- Carries the tension roller of a drive chain in a tracked robot, and can be set along a slot as the chain wears.
- Datum: the chain-side face of a 6 mm aluminium plate. The slot in it is 35 mm long and 10.3 mm wide. On the far side a 3 mm aluminium cover with a 6.6 mm hole lies over the slot, under the head of the locking screw.
- Roller: plastic, 16 mm bore, 24 mm outside, 14 mm long. It must turn freely and stay on.
- The chain (8 mm pitch) runs with its middle 10 mm above the datum and turns over the roller by 20° when new, and by up to 40° when worn and the roller is set right in. Its peak pull is 900 N, so the roller is pushed with about 315 N at first and 620 N in the end, mostly along the slot.
- The chain's guard leaves a radius of 12.5 mm round the axis.
- Once the robot is built, a key reaches only the plate's far side.
- Wet, gritty surroundings. 200 a year.

The stud must slide, stay upright and be locked from behind. A tenon 10 mm across its flats keeps it from turning in the 10.3 mm slot while the screw is tightened. It is 4 mm long in a 6 mm plate, so an M6 screw from the far side clamps the plate and not the tenon. The thread is 13 mm deep.

The tenon keeps the stud's full 15.8 mm along the slot, which leaves some 18 mm of travel, enough to take up about one chain pitch. Beside the flats the round body overhangs the slot by 2.7 mm per side, and that is its seat. At 6 kN of preload and a friction of 0.15, each clamped face holds 900 N against the 620 N of a worn chain.

The journal, 15.8 mm across and 14.3 mm long, gives the roller 0.2 mm of play across and 0.3 mm along. A 21.8 mm head keeps it on and stays inside the guard. Stainless 303 resists the wet and turns well; only the flats are milled.

The model, in CadQuery:

```python
"""Roller stud."""

import cadquery as cq

TENSION_ROLLER, ROLLER_TENON = (16, 24, 14), 10
PITCH = {6: 1}

r, head = TENSION_ROLLER[0] / 2 - 0.1, TENSION_ROLLER[2] + 0.3
m, depth = 6, 13
d = round(m - PITCH[m] + 0.01, 1)

base = cq.Workplane("XY", origin=(0, 0, -4))

stud = base.circle(r).extrude(head + 4).faces("<Z").edges().chamfer(0.5)
flange = (
    cq.Workplane("XY", origin=(0, 0, head))
    .circle(r + 3)
    .extrude(3)
    .faces(">Z")
    .edges()
    .chamfer(0.5)
)

flat = 10 - ROLLER_TENON / 2
flats = (
    base.pushPoints([(s * (ROLLER_TENON / 2 + flat / 2), 0) for s in (1, -1)])
    .rect(flat, 20)
    .extrude(4)
)

result = (
    stud.union(flange)
    .cut(flats)
    .cut(base.circle(d / 2).extrude(depth + 3 * PITCH[m]))
    .cut(base.circle(m / 2).extrude(depth))
)
```
